Design the hand bar that works a lathe tailstock's bed clamp. It is pressed into an 8.02 mm hole across an 18 mm shaft head, 41 mm above a bed 75 mm wide; the hole slants 25 degrees from square, so that the long side, away from the turner, leans away from the handwheel. Pushing down must give the shaft 10 N·m for no more than 125 N, over a swing from 55 degrees above level to 35 below, and the turner should be able to move the freed clamp with a finger from the near side. The clamp bites with the bar about level; the swing below that is kept for wear and thinner ways. Hands are oily, coolant splashes, and 500 are made a year.

The force sets the arm. Slanted 25 degrees, 100 mm of bar works as 91 mm, so 10 N·m takes 110 N with the bar about level, where the clamp bites. If wear lets the bar sink to 35 degrees below, straight down takes 135 N, which is over the limit. The arm drawn here is too short for that and must grow to 110 mm, which brings the push to 122 N; until then the hand must push square to the bar. At 35 degrees below level it still clears the bed's edge.

Where the arm leaves the shaft's head, 90 mm from the hand, 110 N bends the 8 mm rod to about 200 MPa. Mild steel would be close to yielding, so the bar is 42CrMo4, turned from bright rod and polished for the hand.

The near side reaches 30 mm and narrows over an 8 mm cone to a 4 mm tip, enough for a finger. It also goes through the hole first. The rod slips in until a straight knurl, centred 30 mm from the thin end, 10 mm long and 8.08 mm across, bites 0.06 mm tight in the head. The far end is domed for the palm.

The model, in OpenSCAD:

```openscad
// Tommy bar.

$fn = 96;

LEAD_IN = 0.3;
TIP_D = 4;
TIP_END = 30;
TIP_L = 12;
TIP_CONE = 8;
BAR_D = 8;
BAR_ARM = 100;
KNURL_D = BAR_D + 0.08;
KNURL_L = 10;

module bar() {
    dome = [
        for (i = [0 : $fn / 4])
            let (a = i * 360 / $fn)
            [BAR_D / 2 * cos(a), BAR_ARM + BAR_D / 2 * sin(a)]
    ];

    rotate_extrude()
        polygon(concat(
            [
                [0, -TIP_END],
                [TIP_D / 2 - LEAD_IN, -TIP_END],
                [TIP_D / 2, LEAD_IN - TIP_END],
                [TIP_D / 2, TIP_L - TIP_END],
                [BAR_D / 2, TIP_L + TIP_CONE - TIP_END]
            ],
            dome
        ));
}

module knurl() {
    cylinder(d = KNURL_D, h = KNURL_L, center = true);
}

union() {
    bar();
    knurl();
}
```
